Wall panel beside a machine's control cabinet. It carries the operator's switches, a window and the air connection.

Datum: middle and foot of a welded opening 755 x 2020, which may be a few millimetres out.
- M6 threads in the members below and above, ±305.5 from the middle, 29 behind the panel's face; screwed from inside.
- Window: clear area 360 x 700, centred 117.5 left, 1500 up; its pane has four fixings on 386 x 440.
- 22 mm devices (right, up): stop 257.5, 1380; selectors 204.5 and 285.5, 1242; isolator 241.5, 1056; cable gland 287.5, 54; spare 287.5, 128.
- A pan 374 x 440 outside is joined behind it, centred 377 up, open to the front.
- Earth stud M4 near the isolator.
- No screw heads on the front. 120 a year.

At two metres high, flat sheet would drum and bend when someone presses the stop. I fold 2 mm DC01 into a tray with 40 mm flanges on all four sides. The upper and lower flanges also take the M6 screws from inside.

The tray is 751 × 2016. That leaves 2 mm at each side and 4 at the top, where shims take up the opening's error.

The window and the pan's opening are laser cut, and the round holes are drilled in a jig. The window has 100 mm corner radii. Device holes are 22.3. The opening for the pan is 368 × 434, slightly smaller than the pan's inside, so its rim is hidden behind the sheet.

Pane and earth wire are held by studs pressed in flush, which keeps the front free of screw heads. Cut edges are broken by 0.3. The pan is welded on first, then both are powder coated. The studs go in before the coat, with caps over all their threads so that the nuts still run. The steel round the earth stud is masked too, so that the wire's terminal lies on bare metal.

The model, in CadQuery:

```python
"""Left front panel. The origin is on its front face, in the middle of the opening's width and height, 1010 above the foot; x points right and y into the machine."""

import cadquery as cq

TIGHT = 0.02  # of a close fit
EDGE_BREAK = 0.3  # on the cut edges of large pieces that a hand meets
CLEAR = {3: 3.4, 4: 4.5, 5: 5.5, 6: 6.6, 8: 9, 10: 11, 12: 13.5, 16: 17.5}  # ISO 273 medium
WIDTH = 2330
HEIGHT = 2260
POST = 60
BASE_H = 80
BAND_H = 160
PANEL_T, PANEL_DEPTH, PANEL_GAP, PANEL_BACK, PANEL_SCREW_IN = 2, 40, 2, 1, 70
PANEL_SHIM = 4  # over a panel, to take up the welded opening's scatter
BAY = 700  # the cabinet's bay
WINDOW, WINDOW_R, WINDOW_Z, FRONT_WINDOW_X = (360, 700), 100, (1580, 670), -845
PANE_FIXING = (386, 440)
AIR_RECESS = (368, 434)
AIR_RECESS_Z = 457
BUTTON_HOLE = 22.3  # IEC 60947-5-1
STOP_AT, SELECTORS_AT, ISOLATOR_AT = (-470, 1460), ((-523, 1322), (-442, 1322)), (-486, 1136)
GLAND_AT, BLANK_AT = (-440, 134), (-440, 208)
INNER_W = WIDTH - 2 * POST
WALL_H = HEIGHT - BAND_H - BASE_H
WALL_Z = BASE_H + WALL_H / 2
FRONT_PANEL_X, FRONT_PANEL_W = (INNER_W + BAY) / 4, (INNER_W - BAY) / 2 - 2 * PANEL_GAP
EARTH_STUDS = ((-300, 500), (270, 1200), (-570, 1136))


def folded(plane, across, depth, t, length):
    """Sheet of thickness t with a flange folded up at each side, extruded both ways. Its inside radius is t."""
    side = across / 2
    return (
        cq.Workplane(plane)
        .moveTo(-side, depth)
        .vLineTo(2 * t)
        .tangentArcPoint((2 * t, -2 * t))
        .hLineTo(side - 2 * t)
        .tangentArcPoint((2 * t, 2 * t))
        .vLineTo(depth)
        .hLine(-t)
        .vLineTo(2 * t)
        .tangentArcPoint((-t, -t))
        .hLineTo(-side + 2 * t)
        .tangentArcPoint((-t, t))
        .vLineTo(depth)
        .close()
        .extrude(length / 2, both=True)
    )


def tray(width, height, depth, t, z=0):
    """An upright panel whose face lies on y = 0, with four flanges folded toward +y."""
    upright = cq.Plane((0, 0, z), (1, 0, 0), (0, 0, 1))
    level = cq.Plane((0, 0, z), (0, 0, 1), (-1, 0, 0))
    return folded(upright, width, depth, t, height - 4 * t).union(folded(level, height, depth, t, width - 4 * t))


def opening(spot, width, height, radius, depth):
    return cq.Workplane("XZ").moveTo(*spot).rect(width, height).extrude(-depth).edges("|Y").fillet(radius)


FRONT_SCREW_Y = POST / 2 - PANEL_BACK


def on_left_panel(x, z):
    return (x + FRONT_PANEL_X, z - WALL_Z)


edge = EDGE_BREAK
window_at = on_left_panel(FRONT_WINDOW_X, WINDOW_Z[0])

sheet = (
    tray(FRONT_PANEL_W, WALL_H - PANEL_SHIM, PANEL_DEPTH, PANEL_T, -PANEL_SHIM / 2)
    .cut(opening(window_at, *WINDOW, WINDOW_R, PANEL_T))
    .cut(opening((0, AIR_RECESS_Z - WALL_Z), *AIR_RECESS, 28, PANEL_T))
)

# the long edges of the flanges, then the rims of the two openings
sheet = sheet.faces(">Y").edges().filter(lambda e: e.Length() > PANEL_DEPTH).chamfer(edge)
inside = cq.selectors.BoxSelector(
    (-FRONT_PANEL_W / 2 + 10, -1, -WALL_H / 2 + 20),
    (FRONT_PANEL_W / 2 - 10, PANEL_T + 1, WALL_H / 2 - 20),
    boundingbox=True,
)
sheet = sheet.edges("not |Y").edges(inside).chamfer(edge)

# screws in the top and bottom flanges
screw_x = FRONT_PANEL_W / 2 - PANEL_SCREW_IN
screws = (
    cq.Workplane("XY")
    .pushPoints([(-screw_x, FRONT_SCREW_Y), (screw_x, FRONT_SCREW_Y)])
    .circle(CLEAR[6] / 2)
    .extrude(WALL_H, both=True)
)

# for flush studs
pane_studs = (
    cq.Workplane("XZ")
    .center(*window_at)
    .rarray(*PANE_FIXING, 2, 2)
    .circle((4 - TIGHT) / 2)
    .extrude(-PANEL_T)
)
earth_stud = cq.Workplane("XZ").moveTo(*on_left_panel(*EARTH_STUDS[2])).circle((4 - TIGHT) / 2).extrude(-PANEL_T)

buttons = (
    cq.Workplane("XZ")
    .pushPoints([on_left_panel(*spot) for spot in (STOP_AT, *SELECTORS_AT, ISOLATOR_AT, GLAND_AT, BLANK_AT)])
    .circle(BUTTON_HOLE / 2)
    .extrude(-PANEL_T)
)

result = sheet.cut(screws).cut(pane_studs).cut(earth_stud).cut(buttons)
```
